Three battery packs stand side by side on a drone's tray and are pushed forward against sponge pads. Something must hold them there from behind, and come off by hand when packs are changed.

Datum: the middle of the packs' rear faces, at the tray's surface. The packs span 140 mm to each side, each 88 mm wide with 8 mm gaps. Their length varies, so allow 3 mm either way. The tray has M5 threads 48 mm to each side and 25 mm behind the datum, for thumb screws with a 10 mm shoulder. It ends 40 mm behind the datum. The packs' handles begin 35 mm above it.

Parked on a 10 degree slope, the 45 kg of packs push back with 77 N, and the squeezed pads add an estimated 220 N. We need 80 a year, for outdoor use.

An angle does this: a foot on the tray and an upright against the packs. It is 2 mm 5052-H32, laser-cut, folded once to a 3 mm inside radius and anodised.

It is 260 mm wide, so it covers the middle pack fully and 78 mm of each outer one. The upright is 30 mm high and stays under the handles. The foot is 36 mm long; moved back by 3 mm it still lies on the tray.

The foot's two slots run fore and aft, 5.5 mm wide with 6 mm between their end centres, which gives the 3 mm each way. Friction holds the setting. Each thumb screw grips the foot on two faces, so 297 N at a coefficient of 0.15 needs about 500 N from each, which fingers reach. The fold keeps the upright straight between the two screws.

CAD program (build123d, mm):

```python
"""Pack stop. Pushes the packs against the pad in front; its slots take up their length. Its origin is under its upright face."""

from build123d import *

CLEAR = {3: 3.4, 4: 4.5, 5: 5.5, 6: 6.6, 8: 9, 10: 10.5}
UP = (0, 0, 1)
SIDES = (1, -1)
PACK = (88, 480, 205)
PACK_STEP = 96
PACK_Y = -22
TRAY = 2
TRAY_LIP = 30
BEND_R = 3
PACK_REAR = PACK_Y - PACK[1] / 2
STOP_HALF, STOP_FOOT, STOP_TRAVEL, STOP_SCREWS = 130, 36, 6, [(s * PACK_STEP / 2, PACK_REAR - 25) for s in SIDES]


def slab(face, plane, start, end):
    """A face laid on a plane and drawn out between two offsets."""
    return Solid.extrude(plane.offset(start) * face.face(), plane.z_dir * (end - start))


def bent_section(points, thickness, radius):
    """The section of sheet that is bent along these points of its middle line."""
    with BuildSketch() as section:
        with BuildLine():
            FilletPolyline(*points, radius=radius + thickness / 2)
        trace(line_width=thickness)
    return section.sketch


def stop_slots():
    with BuildSketch() as slots:
        with Locations(*[(x, y - PACK_REAR) for x, y in STOP_SCREWS]):
            SlotCenterToCenter(STOP_TRAVEL, CLEAR[5], rotation=90)
    return slots.sketch


mid = TRAY / 2
with BuildPart() as stop:
    add(slab(bent_section([(-STOP_FOOT, mid), (-mid, mid), (-mid, TRAY_LIP)], TRAY, BEND_R), Plane.YZ, -STOP_HALF, STOP_HALF))
    extrude(stop_slots(), TRAY, dir=UP, mode=Mode.SUBTRACT)

result = stop.part
```
